This is the body of our grinder's electrical cabinet: back and two ends. A 2 mm roof and floor are welded in, and a door closes it. It hangs on the flat side of the base, in coolant splash.

Measure back from the base's front, up from the floor, out from its side.
- Door: 700 x 444, from 60 back and 137 up, 5.5 kg. Its rim meets the body 238 out. Its foam strip, 12 wide, is centred 19 inside the outline, its face 248 out.
- Switchgear plate: four M8 screws through spacers into the base, 105 and 715 back, 179 and 499 up. Gear stands 172 out.
- Console bracket, inside: three M10 screws into the base, 180, 250 and 320 back, 536 up.
- Cable duct: 50, at 562 back, 545 up.
- Earth bolt: M6 into the base, 395 back, 549 up. It bears on the bare casting, in a 30 hole of the back.
- Cable tie bar, inside: two M5 screws into the base, 498 back, 543 and 556 up.
- Front end: an isolator with a 22 neck. Rear end: four M20 cable entries, a 92 square air filter.

200 a year.

Back and ends are one sheet of 2 mm DC01, laser cut with all its openings and bent six times. The corners between back and ends are bends, so there is no seam there for coolant to find. At 200 a year this needs no tool of its own. It is powder coated after welding.

Two millimetres is enough because the heavy things do not hang on the sheet. The screws of switchgear plate and console bracket go through the back into the base and only clamp it. The body carries itself and the 5.5 kg door.

Each end turns in to a lip 20 wide, and the lip turns out to an edge 12 high. The edge reaches 250 out and presses 2 into the door's foam. Coolant that gets behind the door's rim meets this edge before the opening.

The sheet is 440 high, since roof and floor add 2 each. Its lips are cut short at top and bottom to let theirs in. At 238 deep, 64 is left between the tallest gear and the lips for cables.

The model, in OpenSCAD:

```openscad
// Cabinet. Back and both ends in one sheet.

$fn = 96;
eps = 0.01;

SIDES = [-1, 1];
CLEARANCE = [[5, 5.5], [8, 9], [10, 11]];  // ISO 273 medium

SHEET = 2;
GLAND_THREAD = 20;
GLAND_HOLE = GLAND_THREAD + 0.5;
BASE_HALF = 400;
CABINET_DUCT = [BASE_HALF, 562, 545];
DUCT_D = 50;
CABINET_SIZE = [700, 444, 238];
CABINET_FRONT = 60;
CABINET_TOP = 581;
CABINET = [BASE_HALF, CABINET_FRONT + CABINET_SIZE[0] / 2, CABINET_TOP - CABINET_SIZE[1] / 2];  // middle of the back, in the machine
CABINET_LIP = 20;
CABINET_EDGE = 12;
CABINET_SCREWS = [for (x = [-305, 305], y = [-180, 140]) [x, y]];
ISOLATOR = [571, CABINET_FRONT, 444];
GLAND_PLACE = [580, CABINET_FRONT + CABINET_SIZE[0], 190];  // chuck
OUTLET_PLACES = [for (x = [445, 490, 535]) [x, CABINET_FRONT + CABINET_SIZE[0], 190]];
CABINET_VENT = [540, CABINET_FRONT + CABINET_SIZE[0], 400];
FILTER_CUT = 92;
POST_AT = [578, 250];
POST_BRACKET_SCREWS = [for (y = [-70, 0, 70]) [BASE_HALF, POST_AT.y + y, CABINET_TOP - 45]];
DEVICE_HOLE = 22.3;
BASE_EARTH_BOLT = [-15, 190];  // on the casting, in a hole of the cabinet's back
TIE_BAR = [88, 170];
BAR_SCREWS = [for (y = [14, 27]) TIE_BAR + [0, y]];

long = CABINET_SIZE[0];
high = CABINET_SIZE[1];
deep = CABINET_SIZE[2];

// A place in the machine, seen from the cabinet: x along the back, y up, z out of the back.
function home(p) = [p.y - CABINET.y, p.z - CABINET.z, p.x - CABINET.x];

function unit(v) = v / norm(v);

// The points round square corners [u, v, radius].
function outline(corners, steps = 24) = [
    for (k = [0 : len(corners) - 1])
        let (
            n = len(corners),
            c = corners[k],
            p = [c[0], c[1]],
            before = corners[(k + n - 1) % n],
            after = corners[(k + 1) % n],
            back = unit([before[0], before[1]] - p),
            ahead = unit([after[0], after[1]] - p),
            r = c[2]
        )
        for (i = [0 : r > 0 ? steps : 0])
            let (a = 90 * i / steps)
            p + r * (back * (1 - sin(a)) + ahead * (1 - cos(a)))
];

// Half of the bent sheet: from the middle of the back round the lip to the edge.
module cabinet_wall(half, r = SHEET) {
    lip = half - CABINET_LIP + SHEET;
    polygon(outline([
        [0, 0, 0],
        [half, 0, r + SHEET],
        [half, deep, r + SHEET],
        [lip, deep, r],
        [lip, deep + CABINET_EDGE, 0],
        [lip - SHEET, deep + CABINET_EDGE, 0],
        [lip - SHEET, deep - SHEET, r + SHEET],
        [half - SHEET, deep - SHEET, r],
        [half - SHEET, SHEET, r],
        [0, SHEET, 0]
    ]));
}

module back_holes(d, places) {
    for (p = places)
        translate([p.x, p.y, -eps])
            cylinder(d = d, h = SHEET + 2 * eps);
}

module end_holes(d, places) {
    for (p = places)
        translate(p)
            rotate([0, 90, 0])
                cylinder(d = d, h = 2 * (SHEET + eps), center = true);
}

module filter_cut(place) {
    translate(place)
        rotate([0, 90, 0])
            linear_extrude(height = 2 * (SHEET + eps), center = true)
                offset(r = 1)
                    square(FILTER_CUT - 2, center = true);
}

module lip_cuts() {
    width = long - 2 * CABINET_LIP + 6 * SHEET;
    start = high / 2 - CABINET_LIP - 0.5;
    for (s = SIDES)
        translate([-width / 2, s > 0 ? start : -high / 2, deep - SHEET - eps])
            cube([width, high / 2 - start, SHEET + CABINET_EDGE + 2 * eps]);
}

module cabinet() {
    difference() {
        rotate([90, 0, 0])
            linear_extrude(height = high - 2 * SHEET, center = true)
                union() {
                    cabinet_wall(long / 2);
                    mirror([1, 0]) cabinet_wall(long / 2);
                }
        lip_cuts();
        end_holes(DEVICE_HOLE, [home(ISOLATOR)]);
        back_holes(DUCT_D, [home(CABINET_DUCT)]);
        back_holes(30, [BASE_EARTH_BOLT]);
        end_holes(GLAND_HOLE, [home(GLAND_PLACE), for (p = OUTLET_PLACES) home(p)]);
        filter_cut(home(CABINET_VENT));
        back_holes(lookup(8, CLEARANCE), CABINET_SCREWS);
        back_holes(lookup(10, CLEARANCE), [for (p = POST_BRACKET_SCREWS) home(p)]);
        back_holes(lookup(5, CLEARANCE), BAR_SCREWS);
    }
}

cabinet();
```
